Design the side plate for the last link of a demolition arm. Two identical plates, 84 mm apart, make up the link; 300 a year.

Datum is the root pin, x toward the tool, y toward the belly.

- 60 mm pivot tubes cross at (0, 0), (790, 0) and (888, 0), the last being the tool's pin.
- Turned bosses with 54 mm spigots carry cylinder pins at (185, 149) and (-3, -137).
- Two sheets close the box between the plates: a belly 4.8 mm thick, its outside at y = 62 and its sides bent into flanges that lie against the plates down to y = 33, and a back web 6.4 mm thick about y = -45.
- A grease hose is clipped on with an M6 screw at (250, 84).

The cylinder at (185, 149) can turn the link with 23 kNm, resisted at the chisel's tip, 1,990 mm from the root pin. The other cylinder pushes with 78 kN. Expect hammering and knocks from rubble.

The plate has to gather five pins, two of them well off the pin line, and stay light at the arm's end. It is laser-cut from 6.35 mm S355, one flat shape for both sides.

Rounds of 44 to 53 mm radius surround four of the pins. Hollow arcs of 60 and 120 mm run from the two cylinder lugs into the slim part, so no sharp notch lies where bending is greatest. The slim part begins at x = 385 and is about 114 mm high. There the moment is 23 × 1,605 / 1,990 = 18.6 kNm. Two plates with belly and web have a section modulus near 72,000 mm³, so the stress is about 260 MPa against 355.

The belly edge stops at y = 53, 9 mm short of the belly sheet's outside, which leaves a corner for the weld. Tube and boss holes are 0.3 mm over size, so the turned pieces drop in. The clip's hole is made for an M6 thread.

The model, in build123d:

```python
"""Arm 3 side."""

import math
from build123d import *

T6 = 6.35
WELD_PLAY = 0.3  # of a boss or tube in its laser-cut hole
TUBE_D = 60
BOSS_SPIGOT = 54
ARM_3_TIP, ARM_3_LINK, ARM_3_EAR, ARM_3_HORN = (888, 0), (790, 0), (185, 149), (-3, -137)
ARM_3_BACK = -58
ARM_3_BELLY = 62
ARM_3_CLIP = (250, 84)


def contour(circles):
    """The outline that runs anticlockwise round circles (x, y, r) as a belt would; a negative radius is a hollow, 0 a corner."""
    normals, runs = [], []
    for a, b in zip(circles, circles[1:] + circles[:1]):
        normals.append(math.atan2(b[1] - a[1], b[0] - a[0]) - math.acos((a[2] - b[2]) / math.dist(a[:2], b[:2])))
    for k, (x, y, r) in enumerate(circles):
        way = math.copysign(1, r)
        sweep = way * (way * (normals[k] - normals[k - 1]) % math.tau)
        runs.append([Vector(x + r * math.cos(a), y + r * math.sin(a)) for a in (normals[k - 1] + sweep * f for f in ((0, 0.5, 1) if r else (0,)))])
    return closed(runs)


def closed(runs):
    """The face inside corners and three-point arcs that straight lines join."""
    edges = []
    for run, following in zip(runs, runs[1:] + runs[:1]):
        if len(run) == 3:
            edges.append(Edge.make_three_point_arc(*run))
        if (following[0] - run[-1]).length > 1e-6:
            edges.append(Edge.make_line(run[-1], following[0]))
    face = Face(Wire(edges))
    return face if face.normal_at().Z > 0 else -face


def pad(sketch, start, end, plane=Plane.XY, mode=Mode.ADD):
    """Extrudes a sketch between two levels above a plane."""
    extrude(plane.offset(start) * sketch, amount=end - start, dir=plane.z_dir, mode=mode)


def rounds(centres, d, start, end, plane=Plane.XY, mode=Mode.ADD):
    """A round boss at each centre, between two levels above a plane."""
    with Locations([plane.location * Pos(c[0], c[1], (start + end) / 2) for c in centres]):
        Cylinder(d / 2, abs(end - start), mode=mode)


def holes(centres, d, start, end, plane=Plane.XY):
    rounds(centres, d, start, end, plane, Mode.SUBTRACT)


def plate(sketch, t, *drilled):
    """A flat piece; each further argument is (centres, diameter)."""
    with BuildPart() as part:
        pad(sketch, 0, t)
        for centres, d in drilled:
            holes(centres, d, 0, t)
    return part.part


BOSS_HOLE, TUBE_HOLE = BOSS_SPIGOT + WELD_PLAY, TUBE_D + WELD_PLAY

edge = ARM_3_BELLY - 9
outline = contour([(0, 0, 52), (*ARM_3_HORN, 44), (235, ARM_3_BACK - 126, -120), (*ARM_3_TIP, edge), (385, edge + 60, -60), (*ARM_3_EAR, 52)])

result = plate(outline, T6, ([(0, 0), ARM_3_LINK, ARM_3_TIP], TUBE_HOLE), ([ARM_3_EAR, ARM_3_HORN], BOSS_HOLE), ([ARM_3_CLIP], 6))
```
